A pump motor has its cooling fan at the rear. Enclose that fan, and close the motor's upper sides below a hood that covers the wiring. Heights and widths are from the shaft axis, depths from the motor's rear face, in mm.
- Fan: 104 across, 5 to 27 back.
- Motor: 126 long, 158 wide at the axis, sides leaning in by 6.5° above and below it. Its top is 70 up; its body ends 62 below the axis in the middle and 55 below toward the sides, and its fins 70 below. Air leaves forward, along its fins and underneath.
- Four posts with M4 threads end 42.5 back, at (±52, 46) and (±52, −52).
- The hood's lower edge is 57 up.
- The fan must be shut off from the wiring above, and the part must not feed a flame.
- A 12 mm test finger must not reach the fan from behind or from below the motor.
- The bench is 105 below the axis.
- Rooms up to 45 °C, continuous running; 4,000 a year.

Air must pass where fingers must not, so the openings are many and narrow. The end wall has 33 slots, 4.5 × 26 mm, which give about 37 cm² of inlet. Below the motor the air leaves between 19 ribs. Their gaps are 4.8 mm at the root and 5.7 mm at the tip, and their tops stay 6 mm below the fan.

The part is moulded in flame-retardant PC-ABS, because live wires lie just above it. It is a cup 47 mm deep with 2.5 mm walls, and its end wall rests on the motor's four posts. From the cup two skirts run forward along the motor, from about 34 mm up to the hood's edge at 57 mm. Lower down the sides stay open, so the fins are free to the air.

A 2.4 mm roof closes the cup below the hood and ends 0.5 mm short of the motor, which keeps loose wires from the fan. Roof and ribs run along the mould's pull and taper toward the motor.

The model, in CadQuery:

```python
"""Fan cowl.

The shaft axis is x = y = 0, with y up and z forward. z = 0 is at the skirts' front ends; the motor's rear face is at z = -124.
"""

from math import radians, tan
import cadquery as cq

DRAFT = 0.6
HOUSING_L = 72
LEAN = 6.5
FLANGE_L = 26
MOTOR_Z = -HOUSING_L - FLANGE_L
MOTOR_L = 126
COWL_L, COWL_CUP, COWL_BULGE, COWL_BOTTOM, COWL_SKIRT, SEAM, COWL_WALL = 169, 47, 83, -86, 34, 57, 2.5
COWL_Z = MOTOR_Z - 2
GUARD_RIBS, GUARD_PITCH, GUARD_TOP = 19, 7, -58
COWL_SCREWS = [(-52, 46), (52, 46), (52, -52), (-52, -52)]


def rounded(w, h, r):
    return cq.Sketch().rect(w, h).vertices().fillet(r)


def barrel(half, bottom, top, r, lean=LEAN, widest=0, crown=150):
    """An outline whose sides lean in above and below its widest line."""
    side = [(half - abs(y - widest) * tan(radians(lean)), y) for y in (bottom, widest, top)]
    points = side + [(-x, y) for x, y in side[::-1]]
    return (
        cq.Sketch()
        .polygon(points + points[:1])
        .vertices(">Y or <Y")
        .fillet(r)
        .reset()
        .vertices(">X or <X")
        .fillet(crown)
        .reset()
    )


def cowl_body(inset):
    return (
        cq.Workplane(cq.Plane(origin=(0, 0, 0), xDir=(-1, 0, 0), normal=(0, 0, -1)))
        .placeSketch(barrel(COWL_BULGE - inset, COWL_BOTTOM + inset, SEAM + 30, 11 - inset))
        .extrude(COWL_L - inset, taper=DRAFT)
        .faces("<Z")
        .edges()
        .fillet(5 - inset)
    )


def cowl_opening():
    """Leaves a skirt along each side of the motor."""
    return (
        cq.Workplane("YZ")
        .polyline([(-100, COWL_CUP - COWL_L), (COWL_SKIRT - 1.3, COWL_CUP - COWL_L), (COWL_SKIRT, 0), (-102, 0)])
        .close()
        .extrude(100, both=True)
    )


# ribs keep fingers from the fan, and a roof shuts it off from the wiring
guard_z = 1 - COWL_L
guard_l = MOTOR_Z - MOTOR_L - COWL_Z - 0.5 - guard_z
ribs = (
    cq.Workplane("XY", origin=(0, GUARD_TOP - 15, guard_z))
    .rarray(GUARD_PITCH, 1, GUARD_RIBS, 1)
    .placeSketch(rounded(2.2, 30, 0.9))
    .extrude(guard_l, taper=DRAFT)
)
roof = (
    cq.Workplane("XY", origin=(0, SEAM - 1.7, guard_z))
    .placeSketch(rounded(2 * COWL_BULGE, 2.4, 0.9))
    .extrude(guard_l, taper=DRAFT)
)
room = cowl_body(COWL_WALL).cut(ribs).cut(roof)

above_seam = cq.Workplane("XY", origin=(0, SEAM, 0)).box(200, 50, 400, centered=(True, False, True))

# air grille
grille = (
    cq.Workplane("XY", origin=(0, 0, -COWL_L))
    .rarray(8, 30, 11, 3)
    .slot2D(26, 4.5, 90)
    .extrude(COWL_WALL)
)
screw_holes = (
    cq.Workplane("XY", origin=(0, 0, -COWL_L))
    .pushPoints(COWL_SCREWS)
    .circle(4.5 / 2)
    .extrude(COWL_WALL)
)

result = (
    cowl_body(0)
    .cut(room)
    .cut(above_seam)
    .cut(cowl_opening())
    .cut(grille)
    .cut(screw_holes)
)
```
